The setting jig of a honing guide grips a dovetail on the blade carrier: a fixed plate hooks under it, and this loose jaw presses from above. An M5 thumb screw through the jaw pulls with about 360 N, and as much of that as possible should reach the dovetail.

Datum: the screw's axis at the plate's top face; x away from the carrier, z up.

- Dovetail: upper flank from x = −8.2, z = 2.0, rising 14° to x = −5.6, where a 45° chamfer begins.
- Plate: 38.6 mm wide. A post for the screw, 8 mm across, and a block 12.4 mm wide from x = −4.1 to 2 both rise to z = 3.7.
- A sliding stop comes as near as x = 5.3.
- The carrier's width scale ends at x = −8.2, z = 4.8. The jaw must show on it the line of the jig's fence, y = 15.3.

Used with wet hands; 6,000 a year.

The jaw works as a lever: heel on the plate, screw between, lip on the dovetail. The stop limits the heel to x = 5, so I make it bear only on its outer edge and relieve the rest by up to 0.7 mm. The lip then gets about 4.9/12.4 = 39% of the screw's force, some 140 N. Bearing on the heel's inner edge would give only about 21%.

The cap is 4 mm thick, 12.5 mm long and as wide as the plate. Its underside is at z = 4.1, clear of the post and block. The lip is 2 mm wide and sloped at 14° to match the flank. The screw hole tapers from 5.9 to 5.5 mm, which lets the jaw rock and leaves the die as cast.

A small pointer at y = 15.3 ends 0.15 mm short of the carrier.

I die-cast it in zinc ZA-8, with radii of 0.3 mm inside the lip and heel, and chrome it against water.

CAD program (FreeCAD, mm):

```python
"""Jig jaw. Rocks on its heel and presses its lip on the dovetail. The pointer stands in line with the fence.

Here the screw's axis stands at x = 15, and the plate's top face lies at z = 4.5.
"""

import math
import FreeCAD as App
import Part
from FreeCAD import Vector

DRAFT = 2
ZINC_ROOT_R = 0.3
JAW_FRONT = 6.8
DOVE_FRONT = 10.6
DOVE_HIGH = 6.7
DOVE_ANGLE = 14
PLATE_HALF = 19.3
PLATE_T = 4.5
FENCE_W = 4
BLADE_GAP = 0.2  # the plate stands clear, so that the blade seats on the carrier alone
POST_X = 15
POST_D = 8
CAP_REAR, CAP_RIDGE, CAP_FRONT, CAP_UNDER, CAP_TOP, CAP_FALL, HEEL_W, LIP_W = 7.5, 11.5, 20, 8.6, 12.6, 1, 3, 2
HEEL_LAND, HEEL_RELIEF = 0.8, 0.7  # only the heel's outer edge bears, which leaves more of the screw's force for the lip
FENCE_Y = PLATE_HALF - FENCE_W
CORNER_R = 1.2
UP = Vector(0, 0, 1)


def tan(degrees):
    return math.tan(math.radians(degrees))


def prism(points, half=60):
    """An (x, z) outline drawn across y."""
    outline = [Vector(x, -half, z) for x, z in points]
    return Part.Face(Part.makePolygon(outline + outline[:1])).extrude(Vector(0, 2 * half, 0))


def over_dovetail(x):
    return DOVE_HIGH + (x - JAW_FRONT) * tan(DOVE_ANGLE)


def rectangle(x, z, width, length):
    """A rectangular wire centred on (x, 0) at height z."""
    w, l = width / 2, length / 2
    return Part.makePolygon([Vector(x + i * w, j * l, z) for i, j in ((-1, -1), (1, -1), (1, 1), (-1, 1), (-1, -1))])


def foot(x, width, length):
    """A drafted bar under the cap, centred on x."""
    low = rectangle(x, PLATE_T, width - 2 * inset, length - 2 * inset)
    high = rectangle(x, CAP_UNDER, width, length)
    return Part.makeLoft([low, high], True, True)


def drafted_solid(low, high, turns):
    """A solid between two outlines. Walls are flat, save those in turns, which sweep about a pivot by an angle."""
    walls, low_rim, high_rim = [], [], []
    for n in range(len(low)):
        m = (n + 1) % len(low)
        if n in turns:
            pivot, angle = turns[n]
            walls.append(Part.LineSegment(low[n], high[n]).toShape().revolve(pivot, UP, angle))
            if low[n].distanceToPoint(pivot) > 1e-6:
                low_rim.append(Part.Vertex(low[n]).revolve(pivot, UP, angle))
            high_rim.append(Part.Vertex(high[n]).revolve(pivot, UP, angle))
        else:
            walls.append(Part.Face(Part.makePolygon([low[n], low[m], high[m], high[n], low[n]])))
            low_rim.append(Part.LineSegment(low[n], low[m]).toShape())
            high_rim.append(Part.LineSegment(high[n], high[m]).toShape())
    ends = [Part.Face(Part.Wire(low_rim)), Part.Face(Part.Wire(high_rim))]
    solid = Part.Solid(Part.Shell(walls + ends))
    if solid.Volume < 0:
        solid.reverse()
    return solid


inset = (CAP_UNDER - PLATE_T) * tan(DRAFT)
pointer_tip = JAW_FRONT + 0.15
pointer_half = 0.9 * (CAP_REAR - pointer_tip) / (CAP_REAR + 0.2 - pointer_tip)

# cap with its pointer
cap_inset = (CAP_TOP - CAP_UNDER) * tan(1.5)
slope = math.atan2(pointer_half, CAP_REAR - pointer_tip)
side_x, side_y = cap_inset * math.sin(slope), cap_inset * math.cos(slope)
corner_x, corner_y = CAP_REAR + CORNER_R, PLATE_HALF - CORNER_R
root_left, root_right = FENCE_Y + pointer_half, FENCE_Y - pointer_half

cap_low = [
    (CAP_FRONT, -PLATE_HALF),
    (CAP_FRONT, PLATE_HALF),
    (corner_x, PLATE_HALF),
    (CAP_REAR, corner_y),
    (CAP_REAR, root_left),
    (CAP_REAR, root_left),
    (pointer_tip, FENCE_Y),
    (CAP_REAR, root_right),
    (CAP_REAR, root_right),
    (CAP_REAR, -corner_y),
    (corner_x, -PLATE_HALF),
]
cap_high = [
    (CAP_FRONT - cap_inset, -PLATE_HALF + cap_inset),
    (CAP_FRONT - cap_inset, PLATE_HALF - cap_inset),
    (corner_x, PLATE_HALF - cap_inset),
    (CAP_REAR + cap_inset, corner_y),
    (CAP_REAR + cap_inset, root_left),
    (CAP_REAR + side_x, root_left - side_y),
    (pointer_tip + cap_inset / math.sin(slope), FENCE_Y),
    (CAP_REAR + side_x, root_right + side_y),
    (CAP_REAR + cap_inset, root_right),
    (CAP_REAR + cap_inset, -corner_y),
    (corner_x, -PLATE_HALF + cap_inset),
]
root_turn = 90 - math.degrees(slope)
cap_turns = {
    2: (Vector(corner_x, corner_y, CAP_UNDER), 90),
    4: (Vector(CAP_REAR, root_left, CAP_UNDER), -root_turn),
    7: (Vector(CAP_REAR, root_right, CAP_UNDER), -root_turn),
    9: (Vector(corner_x, -corner_y, CAP_UNDER), 90),
}
jaw = drafted_solid(
    [Vector(x, y, CAP_UNDER) for x, y in cap_low],
    [Vector(x, y, CAP_TOP) for x, y in cap_high],
    cap_turns,
)
jaw = jaw.cut(prism([(CAP_RIDGE, CAP_TOP), (CAP_RIDGE - 0.8, CAP_TOP - 0.5), (JAW_FRONT, CAP_TOP - CAP_FALL), (JAW_FRONT, CAP_TOP)]))
front_edge = [e for e in jaw.Edges if e.BoundBox.ZMin > CAP_TOP - 0.01 and e.BoundBox.XMin > CAP_FRONT - 0.2]
jaw = jaw.makeChamfer(0.5, front_edge)

# heel, cut back round the post, and lip
post_r = POST_D / 2 + 0.15
post_room = Part.makeCone(post_r + inset, post_r, CAP_UNDER - PLATE_T, Vector(POST_X, 0, PLATE_T))
post_room.rotate(Vector(POST_X, 0, 0), UP, 180)  # keeps the seam out of the heel
heel = foot(CAP_FRONT - HEEL_W / 2, HEEL_W, 2 * PLATE_HALF).cut(post_room)
lip = foot(CAP_REAR + LIP_W / 2, LIP_W, 2 * PLATE_HALF - 2.4)

jaw = jaw.fuse(heel).fuse(lip)
root_box = App.BoundBox(
    CAP_REAR + LIP_W - 0.1, -PLATE_HALF + 1, CAP_UNDER - 0.1,
    CAP_FRONT - HEEL_W + 0.1, PLATE_HALF - 1, CAP_UNDER + 0.1,
)
jaw = jaw.makeFillet(ZINC_ROOT_R, [e for e in jaw.Edges if root_box.isInside(e.BoundBox.Center)])

jaw = jaw.cut(prism([(CAP_FRONT - HEEL_LAND, PLATE_T), (CAP_FRONT - HEEL_W, PLATE_T + HEEL_RELIEF), (CAP_FRONT - HEEL_W, PLATE_T)]))
jaw = jaw.cut(prism([(x, over_dovetail(x) - BLADE_GAP) for x in (JAW_FRONT, DOVE_FRONT)] + [(DOVE_FRONT, 0), (JAW_FRONT, 0)]))

post_hole = Part.makeCone(2.75, 2.95, CAP_TOP - CAP_UNDER, Vector(POST_X, 0, CAP_UNDER))
result = jaw.cut(post_hole)
Part.show(result)
```
